- Carries the upright grinding spindle of a wafer grinder on its vertical slide. Wafers may vary by 2 µm, so stiffness counts, and the spindle must stand parallel to the slide's rails.
- Datum: spindle axis and wheel face, z up, y toward the slide.
- Slide plate: flat face at y 172, x ±158, z 190 to 540. M10 threads at x ±146, z 250, 310, 400 and 460; 10 mm dowel holes at x −146, z 280 and x 146, z 370.
- Spindle: lowered in from above; barrel 170 mm, flange 220 mm with its underside at z 215, six M8 screws on a 202 mm circle, the first 30° from x. Hose fittings above the flange reach 113 mm from the axis.
- Two hose brackets sit on top, at x ±65, with M5 screws at y 112 and 128.
- Nothing below z 187, where the chamber's roof comes close.
- Load: 300 N upward at the wheel's teeth, up to 100 mm in front of the axis.
- Hoisted into place; 50 a year.

Stiffness and a true seat matter here, not strength. I cast it in GJL-300, which damps vibration, and relieve its stress before milling. Full-mould casting uses up a foam pattern for each piece, so 50 a year need no lasting pattern.

A sleeve of 270 mm surrounds the spindle. Its 20 mm wall leaves 230 mm inside, just enough for the hose fittings. The spindle's flange stands on a raised ring, 25 mm thick with the floor. Flange, ring and bore are cut in one set-up, so the spindle can't lean toward the slide or away from it. Only the dowels keep it from leaning sideways, so their holes are bored in that set-up too.

Two ribs, 20 mm thick and 330 mm high, and four webs tie the sleeve to its flange. The load's moment is 300 N × 0.272 m = 82 N·m. Two such ribs, 145 mm long, would alone bend by 82 × 0.145 / (110 × 10⁹ × 1.2 × 10⁻⁴) = 0.9 µrad, or 0.09 µm over a wafer's radius.

The sleeve's front slopes down, as the force runs to the rear. The upper webs take two eye bolts.

With a plain flange, the slot between sleeve, flange and ribs would be 330 mm deep and only 10 mm wide at its narrowest. Sand that thin fuses to the iron between walls of 20 and 27 mm. So the flange has a window between the ribs, 110 mm wide and from z 215 to 495, which makes the sand there at least 37 mm thick. Above and below the window the slot stays 10 mm wide, but is only 25 mm deep and can be cleaned from both ends. The window takes no iron from behind the ribs and webs, or from round the screws.

CAD program (CadQuery, mm):

```python
"""Spindle holder."""

import math
import cadquery as cq

WALL = 20
COLUMN_Y = (1025, 1330)
CAST_R = 8
SPOT_FACE = 2
LEAD_STEP = 2
Y_STROKE = 430
BLOCK_H = 45
CARRIAGE_X = 158
LOAD_Y = 250
BRACKET_T = 3
WHEEL_OFFSET = 98
SPINDLE_Y = LOAD_Y + Y_STROKE + WHEEL_OFFSET
BARREL_D = 170
BARREL_FLANGE_D = 220
BARREL_FLANGE_Z = (215, 235)
SLEEVE_D, SLEEVE_WALL, SLEEVE_Z, SLEEVE_FRONT_Z, HOLDER_FLANGE_T, HOLDER_RIB_X = 270, 20, (190, 520), 385, 25, 65
SLANT_Y = 40
SEAT_RISE = 3
EYE_D = 12
HOLDER_EYES = [(-112, 100), (112, 100)]
PLATE_T = 30
PLATE_Y = (COLUMN_Y[0] - BLOCK_H - PLATE_T - SPINDLE_Y, COLUMN_Y[0] - BLOCK_H - SPINDLE_Y)
HOLDER_DOWEL_D, HOLDER_DOWELS = 10, [(-146, 280), (146, 370)]
HOLDER_SCREWS = [(x, z) for x in (-146, 146) for z in (250, 310, 400, 460)]
HOLDER_SCREW_CLEARANCE, HOLDER_SCREW_COUNTERBORE = 11, 18
HOSE_STAY_SCREWS = [(x, 95 + y) for x in (-HOLDER_RIB_X, HOLDER_RIB_X) for y in (17, 33)]
HOSE_STAY_SCREW_D, HOSE_STAY_SCREW_LENGTH, HOSE_STAY_SCREW_PITCH = 5, 12, 0.8
SPINDLE_SCREW_D, SPINDLE_SCREW_CIRCLE_D = 8, 202


def block(xs, ys, zs):
    return cq.Workplane("XY", origin=(min(xs), min(ys), min(zs))).box(
        abs(xs[1] - xs[0]), abs(ys[1] - ys[0]), abs(zs[1] - zs[0]), centered=False
    )


def holder_casting():
    """A slant-topped sleeve with a floor for the spindle, joined to its flange by two ribs and four webs."""
    r, (low, top), flange_y = SLEEVE_D / 2, SLEEVE_Z, PLATE_Y[0] - HOLDER_FLANGE_T - SPOT_FACE
    seat, seat_r = BARREL_FLANGE_Z[0], BARREL_FLANGE_D / 2
    bore_r, corner_r = r - SLEEVE_WALL, CAST_R / 2

    casting = cq.Workplane("XY", origin=(0, 0, low)).circle(r).extrude(top - low)
    flange = block((-CARRIAGE_X, CARRIAGE_X), (flange_y, PLATE_Y[0]), SLEEVE_Z).edges("|Y").fillet(CAST_R)
    # A window between ribs and webs, as the sand behind the sleeve would otherwise be too thin
    window_x = HOLDER_RIB_X - WALL / 2
    window_z = (low + HOLDER_FLANGE_T, top - HOLDER_FLANGE_T)
    window = block((-window_x, window_x), (flange_y, PLATE_Y[0]), window_z).edges("|Y").fillet(CAST_R)
    casting = casting.union(flange.cut(window))
    for side in (-1, 1):
        x = side * HOLDER_RIB_X
        casting = casting.union(block((x - WALL / 2, x + WALL / 2), (0, flange_y), SLEEVE_Z))
        for zs in ((low, low + HOLDER_FLANGE_T), (top - HOLDER_FLANGE_T, top)):
            casting = casting.union(block((x, side * (r - 5)), (0, flange_y), zs))

    slant = (
        cq.Workplane("YZ")
        .polyline([(-r, SLEEVE_FRONT_Z), (SLANT_Y, top), (-r, top)])
        .close()
        .extrude(r, both=True)
    )

    # Barrel bore with its lead step, the raised seat, and the inside of the sleeve
    floor = seat - SEAT_RISE
    lead_r = (BARREL_D + LEAD_STEP) / 2
    k = corner_r * math.sqrt(0.5)
    inside = (
        cq.Workplane("XZ")
        .moveTo(0, low)
        .lineTo(BARREL_D / 2, low)
        .lineTo(BARREL_D / 2, seat - LEAD_STEP)
        .lineTo(lead_r, seat - LEAD_STEP)
        .lineTo(lead_r, seat)
        .lineTo(seat_r, seat)
        .lineTo(seat_r, floor)
        .lineTo(bore_r - corner_r, floor)
        .threePointArc((bore_r - corner_r + k, floor + corner_r - k), (bore_r, floor + corner_r))
        .lineTo(bore_r, top)
        .lineTo(0, top)
        .close()
        .revolve(360, (0, 0, 0), (0, 1, 0))
    )
    return casting.cut(slant).cut(inside)


flange_back = cq.Workplane("XZ", origin=(0, PLATE_Y[0] - HOLDER_FLANGE_T - SPOT_FACE, 0))
spindle_seat = cq.Workplane("XY", origin=(0, 0, BARREL_FLANGE_Z[0]))
sleeve_top = cq.Workplane("XY", origin=(0, 0, SLEEVE_Z[1]))

# The core hole goes two pitches deeper than the tap.
tap_depth = math.ceil(HOSE_STAY_SCREW_LENGTH - BRACKET_T + 1.5 * HOSE_STAY_SCREW_PITCH)
core_depth = tap_depth + math.ceil(2 * HOSE_STAY_SCREW_PITCH)

holder = (
    holder_casting()
    .copyWorkplane(flange_back)
    .pushPoints(HOLDER_SCREWS)
    .cboreHole(HOLDER_SCREW_CLEARANCE, HOLDER_SCREW_COUNTERBORE, SPOT_FACE)
    .pushPoints(HOLDER_DOWELS)
    .hole(HOLDER_DOWEL_D)
    .copyWorkplane(spindle_seat)
    .polarArray(SPINDLE_SCREW_CIRCLE_D / 2, 30, 360, 6)
    .hole(SPINDLE_SCREW_D, BARREL_FLANGE_Z[0] - SLEEVE_Z[0])
    .copyWorkplane(sleeve_top)
    .pushPoints(HOLDER_EYES)
    .hole(EYE_D, HOLDER_FLANGE_T)
    .pushPoints(HOSE_STAY_SCREWS)
    .hole(HOSE_STAY_SCREW_D, tap_depth)
    .pushPoints(HOSE_STAY_SCREWS)
    .hole(HOSE_STAY_SCREW_D - HOSE_STAY_SCREW_PITCH, core_depth)
)

result = holder
```
